- Tilts a small mirror as a turntable carries it round, so that a reflected dot rises and falls.
- Datum: the pivot axis, y; x points to the cam; z up; all at mid-swing. It swings 11.25° each way.
- Pivot: a 2 mm steel pin between cheeks 14.4 apart.
- Mirror: 10 x 6 x 1.1, self-adhesive. Its face leans 36.25° from upright, 3.4 from the pivot. A 3 mm beam comes up at x -5.5 and must stay on it.
- Cam: a wavy acetal wall, 1.6 thick, at x 14, top at z -1.5.
- Spring: coil of 4.7 bore round the pivot, y 4.5 to 6.9. Its leg runs forward at y 4.7, z -2.5, and pushes down with 0.12 N at x 7.
- Indoors, three nods every 2 s; 30,000 yearly.

The spring gives only about 0.8 N mm, so the part must be light and slide easily. Moulded nylon does both, against the steel pin and the acetal cam.

The hub is 14.1 mm long with a 2.2 mm bore. It tapers to 4.2 mm at its ends, which leaves room for the coil to tighten.

A 1.6 mm back plate holds the mirror at its angle. Ledges 10.2 mm apart locate it lengthwise, and at 0.8 mm they stay below its face. The beam's centre wanders only from 4.3 to 5.7 mm along the mirror's plane, while the glass runs from 0.6 to 10.6. So even the widest footprint stays on it.

An arm reaches 14 mm to a ball of 1.5 mm radius, which slides over the cam's slopes without an edge digging in. Under the arm, a 1.6 mm peg takes the spring's leg and extends 2 mm past it, so the leg can't slip off.

The model, in CadQuery:

```python
"""Mirror holder. Drawn about its pivot, in the middle of its swing, with the toe on x."""

from math import radians, tan
import cadquery as cq

THIN_WALL = 1.6
RIB_DRAFT = 0.6
RIB_TAPER = tan(radians(RIB_DRAFT))
RUNNING = 0.2
GLUE_GAP = 0.1
PIN_D = 2
PIVOT_L = 18
CHEEK_IN = 7.2
HOLDER_HUB_D = 4.2
MIRROR_L, MIRROR_W, MIRROR_T, MIRROR_FROM, MIRROR_OFF = 10, 6, 1.1, 0.6, 3.4  # its lower end and its face, from the pivot
TILT_MIN, TILT_MAX, TOE_ARM, TOE_R = 50, 95, 14, 1.5  # the beam, from upright; the mirror leans half as far
TILT_MID = (TILT_MAX + TILT_MIN) / 2
COIL_R = 2.5
COIL_WIRE = 0.3
COIL_Y = 6.7
PEG_X = 7
PEG_D = 1.6

reach, seat = CHEEK_IN - 0.15, MIRROR_T - MIRROR_OFF
low, high = MIRROR_FROM - GLUE_GAP, MIRROR_FROM + MIRROR_L + GLUE_GAP
peg_z = -(COIL_R + (COIL_WIRE + PEG_D) / 2)

hub = (
    cq.Workplane("XY")
    .polyline([(0, -reach), (HOLDER_HUB_D / 2, -reach), (HOLDER_HUB_D / 2 + reach * RIB_TAPER, 0),
               (HOLDER_HUB_D / 2, reach), (0, reach)])
    .close()
    .revolve(360, (0, 0, 0), (0, 1, 0))
)
# Back plate, with a ledge at each end of the mirror
plate = (
    cq.Workplane("XZ")
    .transformed(rotate=(0, 0, TILT_MID / 2))
    .polyline([(seat - 0.8, low - 1), (seat + THIN_WALL, low - 1), (seat + THIN_WALL, high + 1), (seat - 0.8, high + 1),
               (seat - 0.8, high), (seat, high), (seat, low), (seat - 0.8, low)])
    .close()
    .extrude(MIRROR_W / 2, both=True)
)
# Arm, with the toe that rides on the cam and the peg that the spring presses on
arm = (
    cq.Workplane("XZ")
    .polyline([(0, -1.6), (PEG_X - 1.2, peg_z - 1), (PEG_X + 1.2, peg_z - 1), (PEG_X + 3, -0.5),
               (TOE_ARM, -0.5), (TOE_ARM, 1), (0, 1.6)])
    .close()
    .extrude(THIN_WALL / 2, both=True)
)
toe = cq.Workplane("XZ", origin=(TOE_ARM, 0, 0)).sphere(TOE_R)
peg = cq.Workplane("XZ").center(PEG_X, peg_z).circle(PEG_D / 2).extrude(-COIL_Y)
pivot = cq.Workplane("XZ").circle((PIN_D + RUNNING) / 2).extrude(PIVOT_L / 2, both=True)

result = hub.union(plate).union(arm).union(toe).union(peg).cut(pivot)
```
